- Leads water up round an ultrasound lens to a microplate's underside, and holds the lens down in its basin.
- Datum: basin floor, on the lens axis.
- Basin: bore 20 mm wide down to z -21; feed port on the right at z -16; M3 threads in the floor, 15 mm to front and rear. A 17 x 2 mm O-ring seals the bore above the port.
- Lens: 17.9 mm collar, top at z -20; 10.6 mm stem up to z 13.5. The beam leaves it 10 mm wide and narrows to a point at z 36.6.
- The tip must reach z 28, under wells up to 34.9 mm in front of the plate's middle.
- Obstacles, likewise: plate skirt at 39.8 mm above z 26; nest at 40.1 mm from z 22 to 26; carrier at 45.6 mm from z 14 to 22.
- Water at 0.3 bar. Yearly need: 150.

The outside is set by what stands round the outermost wells, the inside by the sound beam. The part is turned from acetal, which water does not harm.

- **Tip:** 9 mm across from z 22 up. Under the last well it clears the plate's skirt by 39.8 - 34.9 - 4.5 = 0.4 mm. The 19 mm body below passes the carrier's window.
- **Bore:** 12.4 mm round the stem, which leaves a 0.9 mm ring for water. It then narrows with the beam: where the 7 mm bore begins, at z 20.6, the beam is 6.9 mm wide.
- **Clamping:** the spigot meets the lens collar while the flange is still 0.1 mm off the basin floor. The two screws therefore press on the lens.
- **Seal:** the groove leaves 1.5 mm for a 2 mm cord, a squeeze of 25%.
- **Feed:** a 4.2 mm hole goes through both walls at z -16, so the cone works either way round.

The model, in CadQuery:

```python
"""Nose cone."""

import cadquery as cq

PORT_Z = -16
CONE_SCREWS = 15
LENS_Z = (-28, 13.5)
CLEAR = {3: 3.4, 4: 4.5, 5: 5.5}

CONE_BORE = 10
CONE_HOLES = [(0, -CONE_SCREWS), (0, CONE_SCREWS)]
SPIGOT_R = CONE_BORE - 0.05
GROOVE_DEEP = 1.5
GROOVE_W = 2.65
CONE_GROOVE = -7
COLLAR_TOP = LENS_Z[0] + 8
NOSE_Z = 28
CONE_OUT = [(SPIGOT_R, COLLAR_TOP), (SPIGOT_R, 0.1), (19, 0.1), (19, 3), (9.5, 3), (9.5, 16), (4.5, 22), (4.5, NOSE_Z)]
CONE_IN = [(3.5, NOSE_Z), (3.5, 20.6), (4, 20.3), (4, 18.3), (6.2, 17), (6.2, COLLAR_TOP)]

body = cq.Workplane("XZ").polyline(CONE_OUT + CONE_IN).close().revolve(360, (0, 0, 0), (0, 1, 0))

groove = (
    cq.Workplane("XY", origin=(0, 0, CONE_GROOVE))
    .circle(11)
    .circle(CONE_BORE - GROOVE_DEEP)
    .extrude(GROOVE_W)
)
screws = cq.Workplane("XY", origin=(0, 0, 3)).pushPoints(CONE_HOLES).circle(CLEAR[3] / 2).extrude(-3)
# through both walls, so that it feeds either way round
port = cq.Workplane("YZ", origin=(0, 0, PORT_Z)).circle(4.2 / 2).extrude(SPIGOT_R, both=True)

result = body.cut(groove).cut(screws).cut(port)
```
